The front of a tilting camera head carries camera, window and lamps, and closes the shell. Distances are from the shell's face and the lens axis.

- Shell: octagon, 102 mm across its upright and level flats and 110.3 mm across its slanted ones; seal in its face just outside a 79 mm square mouth; M3 threads at (±24, ±46.3) and (±46.3, ±24).
- Camera: 25 mm barrel reaching 11 mm forward; two ears behind the face, M2.5 screws at (±19, -20).
- Window: 34 × 3 mm, back face 11.5 mm forward, on a 28 × 1.5 O-ring, held by an M36 × 1.5 ring 6 mm long.
- Four lamps, 30 mm in diameter, with M8 × 1 necks at (±26.5, ±26.5), each on an 11 × 1.5 O-ring.
- A gear inside comes 6 mm forward of the face, from x 28.2 to 32.2, and up to 14 mm above and below the axis.

The tilt axis is 12.5 mm behind the face; stay within 60 mm of it and 54 mm each side. Sewage, 1 bar. Make 30 a year.

One milled piece of 6061-T6 replaces a plate with a separate window mount, and saves a sealed joint. It is anodised black, so that the lamps do not glare into the lens.

The gear sets the plate's thickness. It needs a pocket 7 mm deep at the back, and 2 mm of skin in front keeps the water out, so the plate is 9 mm. The pocket is 8 mm wide, and over that span 1 bar hardly loads the skin.

The window must sit further forward than the plate, so a 44 mm round guard rises 11.5 mm from it. The camera's barrel fits a 26 mm bore. The window lies on its O-ring with its outer face 6 mm behind the guard's rim, which shields it from knocks. An upright bar, 20 × 84 mm, joins the guard.

Lamp holes are threaded through the plate, with a face groove round each. The eight M3 heads are sunk 3.3 mm. The outline matches the shell's octagon, and its corners swing at about 55 mm.

CAD program (FreeCAD, mm):

```python
"""Head front: x to the side, y forward, z up. The origin is on the tilt axis, so the shell's face lies at y = 12.5."""

import math

import FreeCAD as App
import Part
from FreeCAD import Vector

Y = Vector(0, 1, 0)
SIDES = (1, -1)
PITCHES = {2: 0.4, 2.5: 0.45, 3: 0.5, 4: 0.7, 5: 0.8, 6: 1}
CLEARANCE = {2: 2.4, 2.5: 2.9, 3: 3.4, 4: 4.5, 5: 5.5, 6: 6.6, 8: 9}
EDGE = 0.8
RING_W = 2
RING_H = 1.2
TILT_GEAR_X = 28.2
HEAD_W = 51
HEAD_FLAT = 27
HEAD_L = 12.5
CAMERA_EAR = (19, -20)
FRONT_T = 9
GUARD_END = 33
WINDOW_Y = 24
WINDOW_THREAD = 36
POD_AT = 26.5
WINDOW_RING_L, POD_RING = 6, 11
FRONT_SCREWS = [(s * a, t * b) for a, b in ((24, 46.3), (46.3, 24)) for s in SIDES for t in SIDES]


def corners(a, b):
    return [(s * a, t * b) for s in SIDES for t in SIDES]


def octagon(half, flat, y):
    points = [(half, flat), (flat, half), (-flat, half), (-half, flat), (-half, -flat), (-flat, -half), (flat, -half), (half, -flat)]
    return Part.Face(Part.makePolygon([Vector(x, y, z) for x, z in points + points[:1]]))


def guard_outline(radius, width, height, corner, blend):
    """A disc joined with an upright rounded bar, in the xz plane; blend rounds the inner corners between them."""
    w, h = width / 2, height / 2
    blend_x = w + blend
    blend_z = math.sqrt((radius + blend) ** 2 - blend_x ** 2)
    k = radius / (radius + blend)
    m = corner * math.sqrt(0.5)
    edges = []
    for s in SIDES:
        flanks = []  # each runs from the disc to the end of the bar
        for t in (-s, s):
            centre = Vector(s * blend_x, 0, t * blend_z)
            on_disc = centre * k
            on_bar = Vector(s * w, 0, t * blend_z)
            middle = centre + ((on_disc + on_bar) * 0.5 - centre).normalize() * blend
            side_end = Vector(s * w, 0, t * (h - corner))
            flanks.append([
                Part.Arc(on_disc, middle, on_bar).toShape(),
                Part.LineSegment(on_bar, side_end).toShape(),
                Part.Arc(side_end, Vector(s * (w - corner + m), 0, t * (h - corner + m)), Vector(s * (w - corner), 0, t * h)).toShape(),
            ])
        disc = Part.Arc(Vector(s * blend_x * k, 0, -s * blend_z * k), Vector(s * radius, 0, 0), Vector(s * blend_x * k, 0, s * blend_z * k)).toShape()
        bar_end = Part.LineSegment(Vector(s * (w - corner), 0, s * h), Vector(-s * (w - corner), 0, s * h)).toShape()
        edges += flanks[0][::-1] + [disc] + flanks[1] + [bar_end]
    return Part.Face(Part.Wire(edges))


def hole(spots, way, *steps):
    """Stepped holes, each step (diameter, depth), from spots on a face that looks along way."""
    return [Part.makeCylinder(d / 2, depth, Vector(*spot), way * -1) for spot in spots for d, depth in steps]


def tapped(spots, way, d, depth):
    pitch = PITCHES[d]
    return hole(spots, way, (d, depth), (d - pitch, depth + 2.5 * pitch))


def ring_groove(bore, spots):
    """Ring grooves that go down from spots on a face that looks along +Y."""
    inner = (bore - 0.4) / 2
    grooves = []
    for x, y, z in spots:
        base = Vector(x, y - RING_H, z)
        grooves.append(Part.makeCylinder(inner + RING_W, RING_H, base, Y).cut(Part.makeCylinder(inner, RING_H, base, Y)))
    return grooves


def rim(part, y):
    """The edges that lie at y, the part's front."""
    return [e for e in part.Edges if abs(e.CenterOfMass.y - y) < 0.01]


face = HEAD_L + FRONT_T
front = octagon(HEAD_W, HEAD_FLAT, HEAD_L).extrude(Y * FRONT_T)
front = front.makeChamfer(1.2, rim(front, face))

guard = guard_outline(22, 20, 84, 4, 3.5).extrude(Y * (GUARD_END - face))
guard.translate(Y * face)
guard = guard.makeChamfer(EDGE, rim(guard, GUARD_END))
front = front.fuse(guard).removeSplitter()

pods = [(x, face, z) for x, z in corners(POD_AT, POD_AT)]
cuts = hole([(0, GUARD_END, 0)], Y, (WINDOW_THREAD, WINDOW_RING_L + 0.5), (WINDOW_THREAD - 1.5, GUARD_END - WINDOW_Y), (26, GUARD_END - HEAD_L))
cuts += ring_groove(28, [(0, WINDOW_Y, 0)])
cuts += hole(pods, Y, (8, FRONT_T))
cuts += ring_groove(POD_RING, pods)
cuts += hole([(x, face, z) for x, z in FRONT_SCREWS], Y, (6.2, 3.3), (CLEARANCE[3], FRONT_T))
cuts += tapped([(s * CAMERA_EAR[0], HEAD_L, CAMERA_EAR[1]) for s in SIDES], Y * -1, 2.5, 5)

# room for the tilt gear
room = Part.makeBox(8, FRONT_T, 35, Vector(TILT_GEAR_X - 1.7, face - 2 - FRONT_T, -17.5))
room = room.makeFillet(3.5, [e for e in room.Edges if e.BoundBox.YLength > 1])
cuts.append(room)

for tool in cuts:
    front = front.cut(tool)

result = front.removeSplitter()
Part.show(result)
```
